When a robotic finger goes slack, its 0.8 mm pull cord can jump off the spool on its servo, and a part on the servo must prevent that. Take the shaft's axis as centre and the case's top as height 0. A round boss, 9 mm across, stands 1.8 mm high; an M2 thread, 4 deep, lies 10.5 mm from the axis, at 0°. The spool is 9.8 mm across and turns between heights 2.1 and 6.5. One design must serve four fingers, whose cords cross a radius of 5.5 mm at 120°, 142°, 229° and 259°. The thumb's servos take a guard with the same fixing, and other cords pass over it there, so nothing may stand up at the screw. The next spool's axis is 12.5 mm away. Loads are only those of a loose cord; we need 400 a year.

A wall close round the spool keeps the cord in: with 0.2 mm between it and the flanges, a 0.8 mm cord can't get through. The wall is 0.9 mm thick and reaches the spool's full height of 6.5 mm.

It must be open where cords leave. Two gaps, from about 93° to 163° and from 208° to 297°, let out all four directions, so one shape serves every finger. The wall's ends are round, to spare a cord that touches them.

The wall stands on a ring, 12.2 mm across, which fits the 12.5 mm between neighbours. Its 9.2 mm hole centres it on the servo's boss. A tail, 1.6 mm thick, runs to the thread, where a countersunk M2 screw lies flush, since cords pass over it on the thumb's servos.

With so little load, tough resin is enough. It is printed with the cup's open side down on the supports, which keeps them off the face that lies on the servo.

CAD program (CadQuery, mm):

```python
"""Spool guard. The case's top, height 0 in the brief, lies at z = 9.1 here."""

import math

import cadquery as cq

CASE_TOP = 9.1
CAP_D = 9
CAP_H = 1.8
CASE_SCREW_X = 10.5
FLANGE_D = 9.8
FLANGE_T = 0.7
GROOVE_W = 3
SPOOL_Z = 11.2
GUARD_GAP, GUARD_PLAY, GUARD_D, GUARD_WALL, GUARD_TAIL_W, GUARD_TAIL_T, GUARD_HEAD_D = 0.2, 0.1, 12.2, 0.9, 6.5, 1.6, 4.5
FINGER_WALLS = [(168, 203), (302, 448)]
SPOOL_T = 2 * FLANGE_T + GROOVE_W
walls = FINGER_WALLS

floor, inner = CASE_TOP + CAP_H - 0.1, FLANGE_D / 2 + GUARD_GAP
outer = inner + GUARD_WALL


def polar(radius, angle):
    return radius * math.cos(math.radians(angle)), radius * math.sin(math.radians(angle))


# it keeps a slack cord in the spool's groove; its screw is sunk, since on the thumb's servos cords pass over it
base = cq.Workplane("XY", origin=(0, 0, CASE_TOP))
part = (
    base.center(CASE_SCREW_X / 2, 0)
    .slot2D(CASE_SCREW_X + GUARD_TAIL_W, GUARD_TAIL_W)
    .extrude(GUARD_TAIL_T)
    .faces(">Z")
    .workplane(origin=(CASE_SCREW_X, 0, 0))
    .cskHole(2.2, GUARD_HEAD_D, 90)
)
part = part.union(base.circle(GUARD_D / 2).extrude(floor - CASE_TOP))
part = part.cut(base.circle(CAP_D / 2 + GUARD_PLAY).extrude(CAP_H))

for start, end in walls:
    middle = (start + end) / 2
    wall = (
        cq.Workplane("XY", origin=(0, 0, floor))
        .moveTo(*polar(outer, start))
        .threePointArc(polar(outer, middle), polar(outer, end))
        .tangentArcPoint(polar(inner, end), relative=False)
        .threePointArc(polar(inner, middle), polar(inner, start))
        .tangentArcPoint(polar(outer, start), relative=False)
        .close()
        .extrude(SPOOL_Z + SPOOL_T - floor)
    )
    part = part.union(wall)

result = part
```
